Customers connect their own vacuum gauge to a drying oven through a KF25 port at its back, which must hold 0.1 mbar with either the gauge or a blank on it. The mating half has the same standard face, 40 mm across, with a centring ring that enters a recess of 26.2 mm and a hinged clamp that pulls on 15° cones. Measured from the sealing face, the casing's rear panel lies 19 mm inward, with a hole of 42 mm that must pass over the port when the panel comes off, and a tube of 28 mm outside and 24 mm inside diameter, from a chamber at up to 200 °C, ends at 20 mm. The inside meets nitrogen, water and solvent vapour; 400 a year.

Most of this part is set by the KF25 standard: a face of 40 mm, a recess of 26.2 mm and 2.5 mm deep, a rim 3 mm thick and a 15° cone behind it for the clamp. All of it is round about one axis, so it is turned, which also gives the O-ring a smooth face that runs true with the recess.

316L resists the vapours and welds to the chamber's tube. Vacuum itself loads the joint lightly: even over the full face it pulls with 0.101 × π × 40² / 4 = 127 N.

Behind the cone, the neck has the tube's own 28 and 24 mm. Equal walls of 2 mm melt evenly in the butt weld, and the bore runs on into the tube without a step that could trap residue. The neck brings the length to 20 mm, which keeps the weld away from the sealing face and leaves the clamp free behind the casing. The 40 mm rim passes the panel's hole with 1 mm all round. The flange is electropolished with the chamber after welding.

The model, in CadQuery:

```python
"""Port flange."""

import math
import cadquery as cq

PORT_D = 28
PORT_FLANGE_L = 20
KF25 = (40, 26.2, 28, 24)
KF_RIM = 3
KF_RECESS = 2.5
KF_TAPER = 15


def turned(*outline):
    """A solid of revolution about z, from an outline of (diameter, z)."""
    return (
        cq.Workplane("XZ")
        .polyline([(d / 2, z) for d, z in outline])
        .close()
        .revolve(360, (0, 0, 0), (0, 1, 0))
    )


def kf_face(size):
    """The outline of a KF flange with its face on z = 0, from the floor of its recess round to its tube."""
    outside, recess, tube, _ = size
    return [
        (recess, KF_RECESS),
        (recess, 0),
        (outside, 0),
        (outside, KF_RIM),
        (tube, KF_RIM + (outside - tube) / 2 * math.tan(math.radians(KF_TAPER))),
    ]


result = turned((KF25[3], KF_RECESS), *kf_face(KF25), (PORT_D, PORT_FLANGE_L), (KF25[3], PORT_FLANGE_L))
```
